An outdoor surge-filter cabinet stands on a base frame, and this part is one long side of it. Turned round, the same part makes the other side. Measure from the middle of its length, its outer face and the foundation.

- Floor: lies at 125 mm; four M8 bolts at ±243 and ±729 mm, 45 mm in.
- Foundation: two M16 anchors at ±560 mm, 37 mm in, with washers 50 mm across. A spanner must reach them from outside with the floor on.
- End channels: 3 mm sheet, 125 mm high, 65 mm flanges turned inward, backs at ±865 mm.
- Two cross channels, 125 mm high, meet the inner side from -430 to -365 and from 355 to 420 mm. Their flanges stop 65 mm from the outer face.

Load: half of 800 kg, so 3.9 kN down and, at 0.5 g on a lorry, 2 kN sideways. Make 80 a year.

The side is welded to four channels and lives outdoors, so I use 3 mm S235, laser cut and folded, with hot-dip zinc after welding.

It is a channel 125 mm high, open inward. Its 65 mm flanges meet those of the cross channels edge to edge, and leave 3 mm beyond the anchor washers. They stop at ±800 mm, where the end channels' flanges begin. The web runs on to ±862 mm as a tongue 110 mm high, which passes between the end channels' bends and reaches their backs for welding.

Anchor holes of 20 mm give an M16 anchor 2 mm of play each way. A hand hole of 160 × 70 mm beside each lets the spanner in. Even there the standing load is light: 3900 N / (1404 × 3 mm²) = 0.9 MPa in the web.

All holes are symmetrical about the middle, so one part serves both sides.

CAD program (OpenSCAD, mm):

```openscad
// Plinth side.

$fn = 96;

eps = 0.01;

SIDES = [-1, 1];
CLEAR_M8 = 9;
PLINTH_D = 1730;
PLINTH_H = 125;
PLINTH_FLANGE = 65;
PLINTH_T = 3;
PLINTH_SIDE_BOLTS = [-729, -243, 243, 729];
PLINTH_SIDE_GAUGE = 45;
// M16 foundation anchors under washers of 50, each way from the middle
ANCHOR_D = 20;
ANCHOR_Y = 560;
ANCHOR_GAUGE = 37;
// in the plinth's sides, for a spanner at each anchor
HAND_HOLE_L = 160;
HAND_HOLE_H = 70;
HAND_HOLE_Z = 55;
HAND_HOLE_R = 20;


// A rectangle with its low corner at the origin and its corners rounded.
module rounded(size, r) {
    offset(r = r) offset(delta = -r) square(size);
}

// The section of the channel, its back at x = 0; bends have an inside radius of t.
module folded(t) {
    intersection() {
        square([PLINTH_FLANGE, PLINTH_H]);
        difference() {
            rounded([PLINTH_FLANGE + 4 * t, PLINTH_H], 2 * t);
            translate([t, t])
                rounded([PLINTH_FLANGE + 4 * t, PLINTH_H - 2 * t], t);
        }
    }
}

// Upright holes, reaching to both sides of each spot.
module holes(d, spots, reach = 8) {
    for (spot = spots)
        translate(spot)
            cylinder(d = d, h = 2 * reach, center = true);
}

// A channel along x, its back at y = 0. Tongues carry its web into the channels that it meets.
module plinth_channel(length, tongues, t = PLINTH_T) {
    cope = tongues ? PLINTH_FLANGE : 0;
    rotate([90, 0, 90])
        linear_extrude(length - 2 * cope, center = true)
            folded(t);
    if (tongues)
        translate([0, t / 2, PLINTH_H / 2])
            cube([length - 2 * t, t, PLINTH_H - 5 * t], center = true);
}


difference() {
    plinth_channel(PLINTH_D, tongues = true);
    holes(CLEAR_M8, [for (x = PLINTH_SIDE_BOLTS) [x, PLINTH_SIDE_GAUGE, PLINTH_H]]);
    holes(ANCHOR_D, [for (s = SIDES) [s * ANCHOR_Y, ANCHOR_GAUGE, 0]]);
    for (s = SIDES)
        translate([s * ANCHOR_Y - HAND_HOLE_L / 2, PLINTH_T + eps, HAND_HOLE_Z - HAND_HOLE_H / 2])
            rotate([90, 0, 0])
                linear_extrude(PLINTH_T + 2 * eps)
                    rounded([HAND_HOLE_L, HAND_HOLE_H], HAND_HOLE_R);
}
```
